Torque of up to 9.8 N m, in both directions, has to pass from a gearmotor's shaft into a floating bronze coupling sleeve that slides crosswise to take up misalignment. Measured from the gearbox's face, the 10 mm shaft is 20 mm long and carries a 3 × 3 × 12 key centred at 8.5 mm, standing 1.2 mm proud; the sleeve, 24 mm across, has a slot 14.06 mm wide that opens at 7.75 mm and bottoms at 14.75 mm. The shaft runs on through the sleeve, the space round the piece is 25 mm across and starts at 2 mm, the joint is greased, and 400 are needed a year.

At 5 mm radius, 9.8 N m is a force of 1,960 N on the key. Its 1.2 mm of height over a straight length of 9 mm presses the keyway at about 180 MPa, so I use C45 steel, turned, reamed, broached and blackened.

The dog is 20 mm across and 12 mm long, from 2.5 to 14.5 mm off the gearbox, which leaves 0.25 mm before the slot's bottom. Two flats 14 mm apart, milled over the outer 7 mm, slide in the sleeve with 0.06 mm of play.

The keyway lies under the round side, where 3.6 mm of steel remains outside it; between bore and flat there is only 2 mm. An M4 set screw opposite the key keeps the dog from creeping along the shaft. It faces the slot's open end, so the sleeve does not cover it.

The model, in OpenSCAD:

```openscad
// Drive dog. z = 0 is its end toward the gearbox, 2.5 mm off the gearbox's face; z points away from the gearbox.

$fn = 96;
eps = 0.01;

LEAD = 0.5;  // lead-in chamfer of the bore's mouth and the outer rims
MOTOR_KEY = 3;
MOTOR_KEYWAY = 6.4;
DOG_D = 20;
DOG_L = 12;
DOG_FLATS = 14;
DOG_PLAY = 0.02;
SLEEVE_JAW = 7;
DOG_SCREW = [-DOG_D / 2, 0, DOG_L / 2];  // opposite the key
SHAFT_D = 10;

bore = SHAFT_D + DOG_PLAY;

// A bored round with lead-in chamfers on both outer rims and the bore's mouth.
module body() {
    rotate_extrude()
        polygon([
            [bore / 2 + LEAD, 0],
            [DOG_D / 2 - LEAD, 0],
            [DOG_D / 2, LEAD],
            [DOG_D / 2, DOG_L - LEAD],
            [DOG_D / 2 - LEAD, DOG_L],
            [bore / 2, DOG_L],
            [bore / 2, LEAD]
        ]);
}

// What two flats take off a round end; they face along y.
module beside_flats(across, diameter, length) {
    for (side = [0, 1])
        mirror([0, side, 0])
            translate([-diameter, across / 2, 0])
                cube([2 * diameter, diameter, length]);
}

difference() {
    body();

    translate([0, 0, DOG_L - SLEEVE_JAW])
        beside_flats(DOG_FLATS, DOG_D, SLEEVE_JAW + eps);

    // keyway
    translate([0, -MOTOR_KEY / 2, -eps])
        cube([MOTOR_KEYWAY, MOTOR_KEY, DOG_L + 2 * eps]);

    // screw hole
    translate(DOG_SCREW - [eps, 0, 0])
        rotate([0, 90, 0])
            cylinder(d = 4, h = DOG_D / 2 + eps);
}
```
